Plates in a dish rack lean against upright pegs, which also keep them apart. Design the peg. Heights are from the top face of the rail that holds it.

- It is glued into a vertical blind socket, 10.1 mm in diameter and 16 mm deep with a flat floor. The socket gets 60 mm³ of glue, and a press stop sets the peg's height.
- Pegs stand 30 mm apart along the rail, and 15 mm boards must pass between them.
- A plate 3 mm thick, with its foot against one peg 12 mm up, leans back on the top of the next. It may lean 15 degrees at most.
- The carton allows 100 mm of height, as the rail takes up 20 mm of its 120 mm.
- Loads: 20 N sideways at the tip, 100 N pulling upward.
- Plates are lowered in from above, one-handed.
- Wet kitchen use, air dried.
- 120,000 a year, at low cost.

At 120,000 a year the peg should need as little work as possible, so it is a length of stock 10 mm pine dowel, its diameter left as sold. That fits the socket with 0.1 mm of play for glue and leaves 20 mm between pegs.

The lean sets the height. A 3 mm plate moves 17 mm across the slot, so 15 degrees needs a peg of about 76 mm. I take 100 mm, which gives 11 degrees. The carton allows no more. At 100 mm, 20 N at the tip gives 20 x 100 / 98 = 20 MPa, half of what I allow for pine.

Another 15 mm goes into the socket, for 115 mm in all. The last millimetre of the socket stays free for surplus glue. The 100 N pull puts 0.23 MPa on the glue face.

Both ends have the same 1 mm bevel. At the top it guides plates in, and at the bottom it leads the peg into its socket. A lathe fed with rod bevels and parts off in one set-up, and drum sanding removes the pip.

The model, in CadQuery:

```python
"""Peg. Stands on its buried end at z = 0; the rail's top face is at z = 15."""

import cadquery as cq

PEG_HEIGHT = 100  # over the rail
DOWEL_D = 10  # stock rod, used as sold
DOWEL_BEVEL = 1
DOWEL_BURIED = 15  # the socket's wall takes the bending
PEG_LENGTH = PEG_HEIGHT + DOWEL_BURIED

result = (
    cq.Workplane("XY")
    .circle(DOWEL_D / 2)
    .extrude(PEG_LENGTH)
    # On a buried end the bevel is the lead-in
    .edges("%CIRCLE")
    .chamfer(DOWEL_BEVEL)
)
```
